- Floor of a small motorised table toy (166 g). It locates the upright sheets listed here and stands on the table.
- Datum: its middle; x right, y to the rear, mm.
- Sheets are 2.3 to 2.7 thick, with tabs 10.5 long.
- Tabs lying along x: front wall (±35, -29.75); inner plates (±9, -4.75), (±9, 4.75) and (±9, 11.25).
- Tabs lying along y: side walls (±46.25, ±21).
- A post's foot, 6.4 long along y, at (0, 0).
- M2 screws with 6 mm washers and 1.8 mm heads come up into the middle of the side walls' tabs and the post's foot.
- The walls cover 100 x 62. A switch knob stands 2.5 out from the rear wall.
- A battery holder hangs 0.3 above the floor, over x ±33 and y 12.5 to 27.5.
- A motor above gives off about 0.5 W, and over 1 W if stalled. Air must pass, but an 8 mm finger must not.
- Dry indoor use; 30,000 a year.

Thirteen joints have to land in one sheet, so I laser cut it from 2.5 mm plywood in a single setting. Each tab slot is 2.7 mm wide to admit the thickest sheet. Nibs on its walls leave 2.3, so the thinnest is centred as well. The slots for the 10.5 mm tabs are 10.3 long, and the tabs crush to fit.

The screws need no holes of their own. Each runs up through its slot, and the 6 mm washer bridges the 2.7 mm gap. The five screw heads then serve as feet and keep the underside 1.8 mm off the table, which lets air in.

Six vents, 38 x 7 mm, stop an 8 mm finger. The front four pass most of that air, as the battery holder covers the rear pair except for 7 mm at their outer ends. At least 2.4 mm of wood stays between a vent and the nearest slot.

The outline is 100 x 67 mm with 2.5 mm corners. It stands 2.5 mm proud of the front and rear walls, so the switch knob ends level with the edge.

The part in build123d (millimetres):

```python
"""Base."""

from build123d import *

T = 2.5  # sheet thickness; 2.3 to 2.7 as delivered
BOX_TAB = 10.5  # tab length in the box
TAB_GRIP = 0.2  # a slot is this much shorter than its tab, which crushes to fit
SLOT_PLAY = 0.2
SLOT_W = T + SLOT_PLAY  # slots, notches and forks take the thickest sheet
NIB_L, NIB_H = 1.2, 0.2  # crush nibs on their walls centre the sheet, and reach the thinnest
BOX_W = 100
BOX_D = 67
CORNER_R = 2.5
LEDGE = 2.5  # base and lid stand proud of the walls
SIDE_X = BOX_W / 2 - LEDGE - T / 2
WALL_Y = BOX_D / 2 - LEDGE - T / 2
WALL_TAB_X, SIDE_TAB_Y = 35, 21  # tabs in the base
VENT_L, VENT_W, VENT_PITCH = 38, 7, 42  # pairs of slots let the motor's heat out, and keep fingers out
BASE_VENT_YS = (-22.5, -12.5, 21)
HOLDER_WALL = 1.2
CELL_D = 14.3
CELL_Z = HOLDER_WALL + CELL_D / 2
DOOR_GAP = 0.5  # from the rear wall to the cells, and round the switch's knob
PLATE_Y = 4.75
PLATE_TAB_X = 9
LEG_W = 2 * PLATE_Y - SLOT_W
HOLDER_Y = WALL_Y - T / 2 - DOOR_GAP - CELL_Z - CELL_D / 2
BATTERY_PLATE_Y = HOLDER_Y - T / 2
BASE_TABS_ACROSS = [
    *[(x, -WALL_Y) for x in (-WALL_TAB_X, WALL_TAB_X)],
    *[(x, y) for x in (-PLATE_TAB_X, PLATE_TAB_X) for y in (-PLATE_Y, PLATE_Y, BATTERY_PLATE_Y)],
]
BASE_TABS_ALONG = [(x, y) for x in (-SIDE_X, SIDE_X) for y in (-SIDE_TAB_Y, SIDE_TAB_Y)]


def nibbed(start, end):
    """One wall of a slot or notch, with two crush nibs: pairs of along and across."""
    half, quarter = SLOT_W / 2, (end - start) / 4
    nib = [(-NIB_L / 2, half), (0, half - NIB_H), (NIB_L / 2, half)]
    return [(start, half), *[(at + u, v) for at in (start + quarter, end - quarter) for u, v in nib], (end, half)]


def slot(length, rotation=0):
    half = (length - TAB_GRIP) / 2
    wall = nibbed(-half, half)
    Polygon(*[(u, -v) for u, v in wall], *reversed(wall), rotation=rotation, align=None, mode=Mode.SUBTRACT)


def cover_outline():
    RectangleRounded(BOX_W, BOX_D, CORNER_R)


def vents(*rows):
    with Locations(*[(0, row) for row in rows]), GridLocations(VENT_PITCH, 0, 2, 1):
        SlotOverall(VENT_L, VENT_W, mode=Mode.SUBTRACT)


with BuildPart() as base:
    with BuildSketch():
        cover_outline()
        with Locations(*BASE_TABS_ACROSS):
            slot(BOX_TAB)
        with Locations(*BASE_TABS_ALONG):
            slot(BOX_TAB, 90)
        slot(LEG_W, 90)
        vents(*BASE_VENT_YS)
    extrude(amount=T)

result = base.part
```
